Upper shell of a walking toy's foot, the same piece left and right: 400,000 a year. Datum: the floor, below the ankle axis, at the foot's middle.

- Leg: joined by a 2.5 mm ankle pin, 14 up, that turns 8 degrees each way. Its bosses start 7.3 either side of the middle.
- Strut: on a 2 mm pin, 14 up and 8 behind; it fills 4.8 to one side and 5.05 to the other.
- Sole plate: closes the foot from below and carries two wheels, 7 across and 8.6 wide, on axles (2 mm, 3.5 up, 21 ahead and 18 behind) in slots open at the top. A pawl for each wheel, 2.6 wide, lies in like slots on 2 mm pins, 6.4 over their ends, 4.4 up, 26.8 ahead and 12.2 behind; it lifts to 8 up. Its 2.3 × 8 screws come up 9.6 left, 6.5 ahead and 9.6 right, 7 behind.
- Cowl: swings over the foot. Its arches are 16.4 in half width at 5 up, 13.4 at 11.8.
- Load: 20 N fore or aft at the floor, so 35 N on the strut's pin.
- The other foot's middle is 48 away.

The foot is an ABS box open at the bottom, so it moulds straight up and down and hides the wheels. It is 64 mm long and about 36 wide, and its sides slope in to pass under the cowl's arches.

Two cheeks stand up through the top, 1.8 thick, with inner faces 5.2 from the middle. That leaves the strut a little play inside and 0.3 to the leg's bosses outside. Each cheek has two holes. The ankle pin runs in 2.6 mm; the strut's pin is pressed into 1.97 and stays put. All four lie across the mould's opening, but one side core draws them.

The sole's slots are open at the top, so an axle could lift out. Ribs under the roof come down to the axles, close the slots and carry the robot's weight. The screws bite in two bosses set corner to corner, clear of both wheels. The right one stands only 0.3 to 0.4 from its cheek; left open, that gap would need a blade of steel that thin and 3.4 tall in the mould, which would soon break. So it is filled with plastic, 3.6 wide along the cheek and centred on the boss, to 12.8 up, just below the strut pin's hole. Either side of the filling, boss and cheek are at least 1.1 apart.

The model, in build123d:

```python
"""Foot."""

import math
from build123d import *

WALL = 1.4
CORE_DRAFT = 0.8
PIN_DRAFT = 0.55
SCREW_L = 8
PILOT_D = 1.9
BOSS_D = 4.4
ANKLE_Z = 14
STRUT_Y = 8  # the strut stands behind hip and ankle
SOLE_Z = 1.5
INSTEP_Z = 7.2
SPINE_Z = 9.5
FOOT_BOTTOM = [(11.2, -39.6), (14, -30), (16.2, -19), (18.2, -4), (16.4, 11), (11, 24.4)]
FOOT_TOP = [(9.9, -37.4), (11.2, -29), (12.2, -19), (13.4, -4), (12.6, 11), (9.6, 23.4)]
SPINE = [(8.4, -35.6, 6), (7, -33.6, 8.8), (7, -23, SPINE_Z), (9, -23, 6), (7, 22, SPINE_Z + 0.9), (8.6, 23.2, 6)]
CHEEK_IN = 5.2
CHEEK_T = 1.8
ANKLE_PIN_D = 2.5
PIN_D, PIN_L = 2, 14  # strut pin and wheel axle
PIN_ROOM = 0.7  # a pocket is so much longer than its ISO 2338 pin, which may be 0.5 over
WHEELS_Y = {"toe": -21, "heel": 18}
WHEEL_D = 7
WHEEL_W = 8.6
WHEEL_Z = WHEEL_D / 2
PAWL_PIVOT = (-5.8, 0.9)
PAWL_W = 2.6
PAWL_PIN_L = 6.4
FOOT_SCREWS, FOOT_SEAT_Z = [(9.6, -6.5), (-9.6, 7)], 3.5
RUN = 0.1


def pair(*outlines):
    """Outlines and their mirror images."""
    return [*outlines, *([(-u, v) for u, v in points] for points in outlines)]


def twin(corners):
    """Corners and their mirror images across x = 0."""
    return [*corners, *((-x, y, z) for x, y, z in corners if x)]


def beside(points, gap, closed=True):
    """A chain of points moved sideways by gap, with mitred corners."""
    moved = []
    for k, here in enumerate(points):
        ends = [(points[k - 1], here)] * (closed or k > 0) + [(here, points[(k + 1) % len(points)])] * (closed or k < len(points) - 1)
        normals = [Vector(b[1] - a[1], a[0] - b[0]).normalized() for a, b in ends]
        mitre = (normals[0] + normals[-1]) / (1 + normals[0].dot(normals[-1]))
        moved.append((here[0] + gap * mitre.X, here[1] + gap * mitre.Y))
    return moved


def grown(points, gap):
    """An outline made larger by gap all round."""
    area = sum(a[0] * b[1] - b[0] * a[1] for a, b in zip(points, [*points[1:], points[0]]))
    return beside(points, gap if area > 0 else -gap)


def frame(u0, u1, v0, v1):
    return [(u0, v0), (u1, v0), (u1, v1), (u0, v1)]


def lying(plane, points, height=0):
    """The face of an outline, so far off a plane."""
    return Face(Wire.make_polygon([plane.from_local_coords((u, v, height)) for u, v in points]))


def prism(plane, outlines, start, end, taper=0):
    """Outlines drawn from start to end off a plane; they close in by the taper."""
    closing = abs(end - start) * math.tan(math.radians(taper))
    with BuildPart() as prisms:
        for points in outlines:
            if taper:
                loft([lying(plane, points, start), lying(plane, grown(points, -closing), end)], ruled=True)
            else:
                extrude(lying(plane, points, start), end - start, dir=plane.z_dir)
    return prisms.part


def pegs(plane, spots, d, start, end, taper=0):
    """Round pegs or holes from start to end off a plane; d at the start, closing in by the taper."""
    length = abs(end - start)
    places = [Plane(plane.from_local_coords((u, v, start)), x_dir=plane.y_dir, z_dir=plane.z_dir * (end - start)) for u, v in spots]
    return [Solid.make_cone(d / 2, d / 2 - length * math.tan(math.radians(taper)), length, p) if taper else Solid.make_cylinder(d / 2, length, p) for p in places]


def faceted(corners):
    with BuildPart() as block:
        ConvexPolyhedron(corners)
    return block.part.solid()


def cored(block, wall, open_side):
    """The room inside a faceted block, which stays open on one side."""
    room = block
    for face in block.faces():
        if face.normal_at().dot(Vector(open_side)) < 0.9999:
            room = room.split(Plane(face.center(), z_dir=face.normal_at()).offset(-wall), Keep.BOTTOM)
    return room.translate(Vector(open_side) * 0.05)


def softened(block, radius, plane, way):
    """A faceted block that stands on a plane, with its free edges rounded."""
    return half(offset(cored(block, radius, plane.z_dir * -way), radius, mode=Mode.PRIVATE).solid(), plane, way)


def half(solid, plane, way):
    return solid.split(plane, Keep.TOP if way > 0 else Keep.BOTTOM)


def footprint(points, inset, z):
    """The foot's outline: square at toe and heel, curved along the sides."""
    side = [(x - inset, y + inset * ((k == 0) - (k == len(points) - 1))) for k, (x, y) in enumerate(points)]
    with BuildSketch(Plane.XY.offset(z)) as outline:
        with BuildLine():
            Spline(*side)
            Spline(*((-x, y) for x, y in side))
            for x, y in (side[0], side[-1]):
                Line((-x, y), (x, y))
        make_face()
    return outline.sketch


def foot_room(wall=WALL):
    share = (INSTEP_Z - wall - SOLE_Z) / (INSTEP_Z - SOLE_Z)
    top = [(x + (u - x) * share, y + (v - y) * share) for (x, y), (u, v) in zip(FOOT_BOTTOM, FOOT_TOP)]
    with BuildPart() as room:
        loft([footprint(FOOT_BOTTOM, 1.1 * wall, SOLE_Z - 0.05), footprint(top, 1.1 * wall, INSTEP_Z - wall)], ruled=True)
        add(cored(faceted(twin([*SPINE, *((x + 0.1, y, 4) for x, y, z in SPINE if z < INSTEP_Z)])), wall, (0, 0, -1)))
    return room.part


def cheek_holes(end):
    """The ankle pin runs in the first; the strut's knurled pin is pressed into the second."""
    return [pegs(Plane.YZ, [(y, ANKLE_Z)], d, -CHEEK_IN - CHEEK_T - 0.2, end)[0] for y, d in ((0, ANKLE_PIN_D + RUN), (STRUT_Y, PIN_D - 0.03))]


def pawl_pivot(wheel_y):
    return wheel_y + PAWL_PIVOT[0], WHEEL_Z + PAWL_PIVOT[1]


def cradles():
    """For each wheel's axle and each pawl's pins: y, z, where the cradle begins beside the middle, and the length of its slot."""
    return [cradle for y in WHEELS_Y.values() for cradle in ((y, WHEEL_Z, (WHEEL_W + 0.4) / 2, PIN_L + PIN_ROOM), (*pawl_pivot(y), (PAWL_W + 0.4) / 2, PAWL_PIN_L + 0.4))]


with BuildPart() as room:
    add(foot_room())
    add(pegs(Plane.XY, FOOT_SCREWS, BOSS_D, FOOT_SEAT_Z + 1.2, 12, -CORE_DRAFT), mode=Mode.SUBTRACT)
    for y, z, near, _ in cradles():  # ribs close the sole's cradles and take the weight
        add(prism(Plane.XY, pair(frame(near + 0.3, near + 1.5, y - 1.8, y + 1.8)), z + PIN_D / 2 + (0.02 if z == WHEEL_Z else 0.2), 12, -CORE_DRAFT), mode=Mode.SUBTRACT)
with BuildPart() as foot:
    loft([footprint(FOOT_BOTTOM, 0, SOLE_Z), footprint(FOOT_TOP, 0, INSTEP_Z)], ruled=True)
    add(softened(faceted(twin(SPINE)), 1.5, Plane.XY.offset(SPINE[0][2]), 1))
    add(pegs(Plane.XY, FOOT_SCREWS, BOSS_D + 0.3, INSTEP_Z - 1, FOOT_SEAT_Z + SCREW_L + 1.6, CORE_DRAFT))
    x, y = FOOT_SCREWS[1]  # its boss is too near the cheek for steel between them, so plastic fills the gap to below the strut pin's hole
    add(prism(Plane.XY, [frame(x, -CHEEK_IN - CHEEK_T / 2, y - 1.8, y + 1.8)], INSTEP_Z - 1, ANKLE_Z - 1.2, CORE_DRAFT))
    add(room.part, mode=Mode.SUBTRACT)
    cheeks = prism(Plane.XY, pair(frame(CHEEK_IN, CHEEK_IN + CHEEK_T, -5, STRUT_Y + 5)), SPINE_Z - 0.3, ANKLE_Z + 4, CORE_DRAFT)
    with BuildSketch(Plane.YZ, mode=Mode.PRIVATE) as side:  # cheeks for the two pins
        with Locations((STRUT_Y / 2, ANKLE_Z)):
            SlotCenterToCenter(STRUT_Y, 5.4)
        Polygon((-4, 8), (STRUT_Y + 4, 8), (STRUT_Y + 2.64, ANKLE_Z + 0.5), (-2.64, ANKLE_Z + 0.5), align=None)
    add((cheeks & extrude(side.sketch, 10, both=True, mode=Mode.PRIVATE)).solids())
    add(cheek_holes(CHEEK_IN + CHEEK_T + 0.2), mode=Mode.SUBTRACT)
    add(pegs(Plane.XY, FOOT_SCREWS, PILOT_D, FOOT_SEAT_Z, FOOT_SEAT_Z + SCREW_L + 0.6, PIN_DRAFT), mode=Mode.SUBTRACT)

result = foot.part
```
